This hand-held body carries 12 bar air from a G1/4 coupling plug to an M10 x 1 hose end, past a poppet. From the poppet's seat, x runs along the poppet and y towards the hose. The poppet has a 4.94 mm stem towards −x and a 7 mm head. It goes in from +x, where an M10 x 1 plug on a 10 x 13.5 mm ring seats at x = 17.5. The lever's sides are 22.6 mm apart. It turns on a 4 mm rivet at (−13.5, −9), and when squeezed its web lies along x = −21.8. A 1.6 mm wire bail then pivots at (−17.3, 13), with its crossbar 46.5 mm away; it must hook on the body to keep the lever squeezed, and must not swing over the hose side. A hard grip must not load the poppet. Dirty, wet use; 8,000 a year.

Ports, pivot and stops in one light piece suit a gravity die casting in A356. It has 2 degrees of draft, 1.5 mm of stock on the port faces and black paint. A pocket cored in each side thins the thick middle.

The body is 22 mm thick, so the lever's sides straddle it. Air enters by the nose at y = −27.5 and reaches a 9 mm chamber round the poppet's head. It passes a 5.8 mm seat bore and leaves by the hose boss at y = 35. Two 4 mm drillings, set off the port axes, join these without angled holes.

On the +x face a notch 5 mm wide and 1.2 mm deep catches the bail's crossbar at y = −12.5. A wall on the same face at y = 10.5 mm, standing 8.5 mm out, keeps the bail from passing over. At y = 29 a rib meets the squeezed lever's web, so the hand's grip ends in the casting and not on the poppet.

The part in FreeCAD (millimetres):

```python
"""Valve body."""

import math
import FreeCAD as App
import Part
from FreeCAD import Vector

DOWN = Vector(0, 0, -1)
LEFT = Vector(-1, 0, 0)
FRONT = Vector(0, -1, 0)
BACK = Vector(0, 1, 0)
UP = Vector(0, 0, 1)
ORIGIN = Vector(0, 0, 0)
POINT = math.tan(math.radians(31))  # a drill's point: depth for each mm of radius


def hole(at, along, d, depth, **more):
    return dict(at=at, along=along, d=d, depth=depth, **more)


PLUG_THREAD = 10
PLUG_RECESS_D = 15
DIE_DRAFT = 2
DIE_STOCK = 1.5
VALVE_X0, VALVE_X1, VALVE_L, VALVE_H, VALVE_CHAMFER, NOSE_END, HOSE_X, HOSE_END, HOSE_BOSS_D = -17.5, 21.5, 30, 22, 4, -27.5, -1, 35, 19
NOSE_X = VALVE_X1 - VALVE_H / 2
POCKET_AT, POCKET_SIZE, POCKET_DEPTH = (-2, -6), (10, 12), 4.5
BAIL_STOP = (8.5, 4.5, 4)  # a wall that the bail cannot pass
LOCK_Y, LOCK_W, LOCK_DEPTH = -12.5, 5, 1.2  # the bail is pushed forward into this notch to keep the lever down
LEVER_PIN = (-13.5, -9)
LEVER_PIN_D = 4
REST_Y, REST_W, REST_T = 29, 8, 5  # a rib that takes the hand's grip from the shut lever
STEM_D, SEAT_BORE, POPPET_ROOM, VALVE_RECESS = 5, 5.8, 9, 4
VALVE_PLUG_X = VALVE_X1 - VALVE_RECESS
G_QUARTER = (13.16, 1.337)  # ISO 228 G1/4, for the air plug
VALVE_FACES = [hole((VALVE_X1, 0, 0), LEFT, PLUG_RECESS_D, VALVE_RECESS, flat=True), hole((NOSE_X, NOSE_END - DIE_STOCK, 0), BACK, 30, DIE_STOCK, flat=True),
               hole((HOSE_X, HOSE_END + DIE_STOCK, 0), FRONT, 22, DIE_STOCK, flat=True)]
VALVE_HOLES = [hole((VALVE_PLUG_X, 0, 0), LEFT, POPPET_ROOM, VALVE_PLUG_X - 1, tap=PLUG_THREAD, pitch=1, tap_depth=8.5),
               hole((1, 0, 0), LEFT, SEAT_BORE, 7.5), hole((-6.5, 0, 0), LEFT, STEM_D, 13),
               hole((NOSE_X, NOSE_END, 0), BACK, 11.8, 15, tap=G_QUARTER[0], pitch=G_QUARTER[1], tap_depth=11.5), hole((NOSE_X - 3.8, NOSE_END + 15, 0), BACK, 4, 11),
               hole((HOSE_X, HOSE_END, 0), FRONT, 9, 21, tap=PLUG_THREAD, pitch=1, tap_depth=9), hole((HOSE_X - 2.4, HOSE_END - 21, 0), FRONT, 4, 13),
               hole((*LEVER_PIN, VALVE_H / 2), DOWN, LEVER_PIN_D + 0.1, VALVE_H + 2)]
LEVER_WEB = -8.3


def drill(body, *holes):
    """Drills the body; threads are plain, at their major diameter."""
    for h in holes:
        outline = [(h["d"], -0.5), (h["d"], h["depth"])]
        if "tap" in h:
            outline[:1] = [(h["tap"], -0.5), (h["tap"], h["tap_depth"]), (h["d"], h["tap_depth"])]
        tip = h["depth"] if h.get("flat") else h["depth"] + h["d"] / 2 * POINT
        points = [Vector(0, 0, -0.5), *[Vector(d / 2, 0, z) for d, z in outline], Vector(0, 0, tip)]
        profile = Part.Face(Part.makePolygon(points + points[:1]))
        cutter = profile.revolve(ORIGIN, UP, 360)
        cutter.Placement = App.Placement(Vector(*h["at"]), App.Rotation(UP, h["along"]))
        body = body.cut(cutter)
    return body


def drafted_box(x, y, length, width, height, draft):
    """A block centred on x, y that stands on z = 0 and narrows upward."""
    inset = height * math.tan(math.radians(draft))
    a, b = length / 2, width / 2
    block = Part.makeWedge(-a, 0, -b, -b + inset, -a + inset, a, height, b, b - inset, a - inset)
    block.rotate(ORIGIN, Vector(1, 0, 0), 90)
    block.translate(Vector(x, y, 0))
    return block


def drafted_corner(x, y, side_x, side_y, radius, height, draft):
    """What lies between a square corner and its drafted round, whose axis is at x, y."""
    size = 2 * radius
    block = Part.makeBox(size, size, height, Vector(min(x, x + side_x * size), min(y, y + side_y * size), 0))
    top_radius = radius - height * math.tan(math.radians(draft))
    return block.cut(Part.makeCone(radius, top_radius, height, Vector(x, y, 0)))


def valve_casting():
    half, front = VALVE_H / 2, NOSE_END - DIE_STOCK
    body = drafted_box((VALVE_X0 + VALVE_X1) / 2, 0, VALVE_X1 - VALVE_X0, VALVE_L, half, DIE_DRAFT)
    nose = drafted_box(NOSE_X, (front + VALVE_L / 2) / 2, VALVE_H, VALVE_L / 2 - front, half, DIE_DRAFT)
    body = body.cut(drafted_corner(VALVE_X0 + 7, VALVE_L / 2 - 7, -1, 1, 7, half, DIE_DRAFT))  # clears the bail's ends
    body = body.fuse(nose).removeSplitter()
    # the inside corner's round widens upward
    body = body.fuse(drafted_corner(NOSE_X - half - 0.8, -VALVE_L / 2 - 0.8, 1, 1, 0.8, half, -DIE_DRAFT)).removeSplitter()
    for x, side, length in ((VALVE_X1, 1, VALVE_L / 2 - front), (NOSE_X - half, -1, -VALVE_L / 2 - front)):  # the nose is an octagon
        points = [Vector(x, front, half - VALVE_CHAMFER), Vector(x, front, half), Vector(x - side * VALVE_CHAMFER, front, half)]
        corner = Part.Face(Part.makePolygon(points + points[:1])).extrude(Vector(0, length, 0))
        body = body.cut(corner)
    bail_stop = drafted_box(VALVE_X1, VALVE_L / 2 - BAIL_STOP[1] / 2, 2 * BAIL_STOP[0], BAIL_STOP[1], BAIL_STOP[2] / 2, DIE_DRAFT)
    rest_x = LEVER_PIN[0] + LEVER_WEB
    rest = drafted_box((rest_x + HOSE_X) / 2, REST_Y, HOSE_X - rest_x, REST_W, REST_T / 2, DIE_DRAFT)
    body = body.fuse(bail_stop).fuse(rest).removeSplitter()
    body = body.fuse(body.mirror(ORIGIN, UP)).removeSplitter()
    # cored pocket
    pocket = drafted_box(*POCKET_AT, *POCKET_SIZE, POCKET_DEPTH, 5)
    for side_x in (-1, 1):
        for side_y in (-1, 1):
            x = POCKET_AT[0] + side_x * (POCKET_SIZE[0] / 2 - 1.2)
            y = POCKET_AT[1] + side_y * (POCKET_SIZE[1] / 2 - 1.2)
            pocket = pocket.cut(drafted_corner(x, y, side_x, side_y, 1.2, POCKET_DEPTH, 5))
    upper_pocket = pocket.mirror(ORIGIN, UP)
    upper_pocket.translate(Vector(0, 0, half))
    pocket.translate(Vector(0, 0, -half))
    body = body.cut(pocket).cut(upper_pocket)
    boss = Part.makeCylinder(HOSE_BOSS_D / 2, HOSE_END + DIE_STOCK - VALVE_L / 2 + 1, Vector(HOSE_X, VALVE_L / 2 - 1, 0), BACK)
    return body.fuse(boss).removeSplitter()


lock = Part.makeBox(2 * LOCK_DEPTH, LOCK_W, VALVE_H, Vector(VALVE_X1 - LOCK_DEPTH, LOCK_Y - LOCK_W / 2, -VALVE_H / 2))
body = valve_casting().cut(lock)

result = drill(body, *VALVE_FACES, *VALVE_HOLES).removeSplitter()
Part.show(result)
```
